- Joins a small servo motor to a robot's wrist housing, where the motor drives a pair of bevel gears in oil.
- Datum: the motor's flange face and axis, with the gears on the -z side.
- Motor: flange 60 mm square, pilot 50 × 3 mm, four M5 screws on a 70 circle.
- Housing: face at z = -3 nominal, with a 58 mm bore and M5 threads to match. The gears' mesh is set here at assembly, by tenths of a millimetre.
- The pinion is 56 mm across, with a 32 mm hub. It sits on the motor's shaft and goes in with the motor.
- A cable slot in the housing begins 33 mm from the axis, on the +y side.
- Oil must not reach the motor or the cables.
- Peak motor torque 5.7 N m.
- 300 a year.

The pinion is wider than the motor's pilot, so the motor can't locate in the housing directly. This ring fills the difference: 50 mm inside for the pilot, 58 mm outside for the housing. It goes onto the motor first, and the pinion after it. The pinion then passes through the housing's bore.

It is turned from 6061 bar. The flange is the setting piece: facing it thinner moves the pinion deeper into mesh. It is made 3.5 mm thick, because one of the nominal 3 mm couldn't be set for a wrist whose gears already mesh too tightly. So even a nominal wrist's ring is faced, by 0.5 mm. The extra 0.5 mm is on the housing's side, and the flange is faced only there, because facing the motor's side would make the seal's recess too shallow. The spigot is 8.5 mm long before facing and 9 mm at the nominal, which leaves room for a seal's groove and keeps the motor centred whatever the flange's final thickness.

Two O-rings with 2 mm cords hold the oil, one in a groove round the spigot and one in a recess round the motor's pilot. The motor's own seal closes its shaft. The 44 mm bore clears the pinion's hub.

The flange is 82 mm across, with a flat milled 31 mm from the axis. It stays 2 mm short of the cable slot.

The part in FreeCAD (millimetres):

```python
"""J5 motor adapter."""

import math
import FreeCAD as App
import Part
from FreeCAD import Vector

LEAD_IN = 0.8
PLAY = 0.03  # off the shaft, in a pilot or a bonded seat
CLEARANCE = {3: 3.4, 4: 4.5, 5: 5.5, 6: 6.6, 8: 9, 10: 11, 12: 13.5}
WRIST_MOTOR = {"pilot": 50, "pilot_l": 3, "pcd": 70, "m": 5}
CORD = 2
ADAPTER_T = 3
ADAPTER_STOCK = 0.5  # on the flange's housing side, faced at assembly to set the mesh
ADAPTER_R = 41
ADAPTER_FLAT = 31
ADAPTER_SPIGOT = (58, 9)
ADAPTER_BORE = 44


def polar(r, angle):
    return r * math.cos(math.radians(angle)), r * math.sin(math.radians(angle))


def circle_of(n, pcd, start=0):
    return [polar(pcd / 2, start + 360 * k / n) for k in range(n)]


def cylinder(r, low, high, x=0, y=0):
    """An upright cylinder between two heights."""
    return Part.makeCylinder(r, high - low, Vector(x, y, low))


ADAPTER_GROOVE_Z, PILOT_SEAL = -ADAPTER_T - ADAPTER_SPIGOT[1] / 2 - 0.5, (2.5, 1.5)  # the recess for the ring round the motor's pilot: wide, deep


def groove(r, z, cord):
    """The ring to cut for an O-ring's groove in a spigot; it squeezes the cord by a fifth."""
    floor, half = r - 0.8 * cord, 0.65 * cord
    return cylinder(r + 1, z - half, z + half).cut(cylinder(floor, z - half - 1, z + half + 1))


spigot, low = (ADAPTER_SPIGOT[0] - PLAY) / 2, -ADAPTER_T - ADAPTER_SPIGOT[1]
pilot, floor = WRIST_MOTOR["pilot"] / 2, -WRIST_MOTOR["pilot_l"] - 0.5
under = -ADAPTER_T - ADAPTER_STOCK

# flange, spigot and its lead-in
adapter = cylinder(ADAPTER_R, under, 0).multiFuse([
    cylinder(spigot, low + LEAD_IN, under),
    Part.makeCone(spigot - LEAD_IN, spigot, LEAD_IN, Vector(0, 0, low)),
]).removeSplitter()

adapter = adapter.cut(groove(spigot, ADAPTER_GROOVE_Z, CORD))

# bore, motor's pilot and the recess for its ring
adapter = adapter.cut(cylinder(ADAPTER_BORE / 2, low - 1, 1))
adapter = adapter.cut(cylinder(pilot, floor, 1))
adapter = adapter.cut(cylinder(pilot + PILOT_SEAL[0], -PILOT_SEAL[1], 1))

# the cables pass here
adapter = adapter.cut(Part.makeBox(2 * ADAPTER_R + 2, ADAPTER_R, 2 - under, Vector(-ADAPTER_R - 1, ADAPTER_FLAT, under - 1)))

for x, y in circle_of(4, WRIST_MOTOR["pcd"], 45):
    adapter = adapter.cut(cylinder(CLEARANCE[WRIST_MOTOR["m"]] / 2, -ADAPTER_T - 1, 1, x, y))

result = adapter.removeSplitter()
Part.show(result)
```
